This piston measures a pipette's air: 1018 µL in a 16 mm stroke, then 3 mm more to clear the tip, with at most 8 µL of error for the whole instrument. From z = 0 at its lower end, at rest, a seal lip bored 8.96 mm grips it from z = 1.9 to 4.0 with about 2 N of drag; a return spring, 10.2 mm inside and 11.6 mm outside, pushes up at z = 34.6 with 4.5 to 9.0 N; a stop sleeve, recessed 13.5 mm across and open to 12.3 mm, waits at z = 18.6 and yields at up to 11.2 N; and a spindle drives down at z = 47 with a 5.8 mm shoulder and a 4.2 mm nose 4 mm long. Warmth moves that shoulder away from the stop by an estimated 0.0015 mm per °C; we need 30,000 a year, autoclaved at 121 °C.

Sweeping 1018 µL in 16 mm takes 63.6 mm², a 9 mm diameter. An error of 0.01 mm there costs 1018 x 0.02 / 9 = 2.3 µL, and moulding draft alone would change the diameter by 0.58 mm. So the piston is injection moulded in PVDF with stock, and its running face is then turned on a centre. 

A 13.2 mm flange enters the stop sleeve's mouth and lands on its face. The 9.9 mm step beneath centres the return spring and keeps it clear of the running face.

The spindle bears on an 11 mm spigot. Its full load is 9.0 + 11.2 + 2 = 22 N, or 22 / 10.5 mm² = 2.1 MPa. From there to the flange's stop face is 12.4 mm of PVDF, which grows about 0.0016 mm per °C and nearly cancels the drift. A tapered bore from above takes the spindle's nose and evens the walls; the lower end stays closed.

The model, in CadQuery:

```python
"""Piston. With stock: the drafted moulding, which is turned to size on a centre. A step under the flange centres the return spring."""

from math import radians, tan
import cadquery as cq

draft = 0.5
lean = tan(radians(draft))
piston_d = 9
piston_h = 36
piston_floor = 3
piston_bore = (3.7, 4.5)
piston_lead = (0.3, 0.8)
centre_h = 1
flange_d, flange_t, spigot_d, spigot_h, centring_d, centring_h = 13.2, 1.4, 7, 11, 9.9, 1.5
lead_in = 0.3

stock = 0

r, flange, top = piston_d / 2, piston_h - flange_t, piston_h + spigot_h
step = flange - centring_h
moulded = [(0, 0), (r + stock, 0), (r + stock + step * lean, step)]
turned = [(0, centre_h), (centre_h * tan(radians(30)), 0), (r - piston_lead[0], 0), (r, piston_lead[1]), (r, step)]

# Half section through (radius, height) points
piston = (
    cq.Workplane("XZ")
    .polyline([
        *(moulded if stock else turned), (centring_d / 2, step), (centring_d / 2, flange), (flange_d / 2, flange),
        (flange_d / 2, piston_h - lead_in), (flange_d / 2 - lead_in, piston_h), (spigot_d / 2, piston_h),
        (spigot_d / 2 - spigot_h * lean, top), (piston_bore[1] / 2, top), (piston_bore[0] / 2, piston_floor), (0, piston_floor)])
    .close()
    .revolve(360, (0, 0, 0), (0, 1, 0))
)

result = piston
```
